The motor in a robot's wheel hub needs a rotating cover on its inboard side, which carries the hub's main bearing and keeps out dust and splashes. Measured outward along the axis from the motor's mounting plate, a fixed flange ends at 8 mm, the bearing (30 x 47 x 9 mm) lies from 17 to 26 mm, and the hub's drum, 120 mm outside and 108 mm inside, starts at 15 mm, with six M3 threads on a 114 mm circle; a 30 x 40 x 5 mm shaft seal must also fit. Beyond 31 mm radius, fixed motor parts begin at 22 mm. The bearing brings up to 1.1 kN radially and 315 N axially, its seat must stay tight up to 90 °C, and 200 covers are made a year.

Bearing seat and drum spigot must run true to each other, so I turn both in one chucking, from 6061-T6.

Aluminium grows away from a steel bearing. From 20 to 90 °C a 47 mm seat opens by about 47 x 11e-6 x 70 = 0.036 mm, so I bore it 0.05 mm under size. The bearing needs extra internal clearance for that. At 90 °C 0.014 mm of grip is left, and the bearing itself may be 0.011 mm under size, so the bore must never come out over 46.95 mm.

The cover's plate is 4 mm thick and starts at 11 mm, 3 mm clear of the fixed flange, so low screw heads still pass it by 1.3 mm. A spigot of 107.96 mm enters the drum by 2.5 mm. Inside it, a 57 mm boss reaches to 26 mm and backs the bearing over its full width with 5 mm of wall, and it still passes inside the motor's fixed parts.

The seal sits in a 40 mm bore from outside and the bearing goes in from inside. A 1 mm lip of 38 mm bore parts them. The joint with the drum has no gasket, so it must be bedded in flange sealant when the cover goes on.

CAD program (OpenSCAD, mm):

```openscad
// Inner cover.

$fn = 96;

DRUM_D = 120;
DRUM_BORE = 108;
DRUM_FROM = 15;
SEAL_Z = 11;
COVER_PCD = 114;
MAIN_BEARING_Z = 17;
CLEAR_3 = 3.4;
BEARING_6906 = [30, 47, 9];
GRIP_6906 = 0.05;  // how far the seat is bored under its bearing's size; this cover takes the 6906, which needs C4 clearance for its tight seat
SEAT_6906 = BEARING_6906[1] - GRIP_6906;
eps = 0.01;

// The [radius, z] points of a turned section that is given as [diameter, z] or [diameter, z, chamfer].
function chamfered(section) =
    let (n = len(section), plain = [for (c = section) [c[0] / 2, c[1]]])
    [for (k = [0 : n - 1])
        let (corner = section[k], here = plain[k], beside = [plain[(k + n - 1) % n], plain[(k + 1) % n]])
        each len(corner) > 2
            ? [for (p = beside) here + (p - here) / norm(p - here) * corner[2]]
            : [here]];

module bolt_circle(d, count, start = 0, z = 0) {
    for (k = [0 : count - 1])
        rotate([0, 0, start + 360 * k / count])
            translate([d / 2, 0, z])
                children();
}

// Plain hole down the z axis, open at both ends.
module drill(d, depth) {
    translate([0, 0, -depth - eps])
        cylinder(d = d, h = depth + 2 * eps);
}

COLLAR_Z = MAIN_BEARING_Z + BEARING_6906[2];
SPIGOT = DRUM_BORE - 0.04;
INNER_COVER = [
    [40, SEAL_Z, 0.5], [DRUM_D, SEAL_Z, 0.3], [DRUM_D, DRUM_FROM, 0.3],
    [SPIGOT, DRUM_FROM], [SPIGOT, DRUM_FROM + 2.5, 0.5],
    [57, DRUM_FROM + 2.5], [57, COLLAR_Z, 0.5],
    [SEAT_6906, COLLAR_Z, 0.5], [SEAT_6906, MAIN_BEARING_Z],
    [38, MAIN_BEARING_Z], [38, SEAL_Z + 5], [40, SEAL_Z + 5],
];

difference() {
    rotate_extrude($fn = 360)
        polygon(chamfered(INNER_COVER));
    bolt_circle(COVER_PCD, 6, 30, DRUM_FROM)
        drill(CLEAR_3, DRUM_FROM - SEAL_Z);
}
```
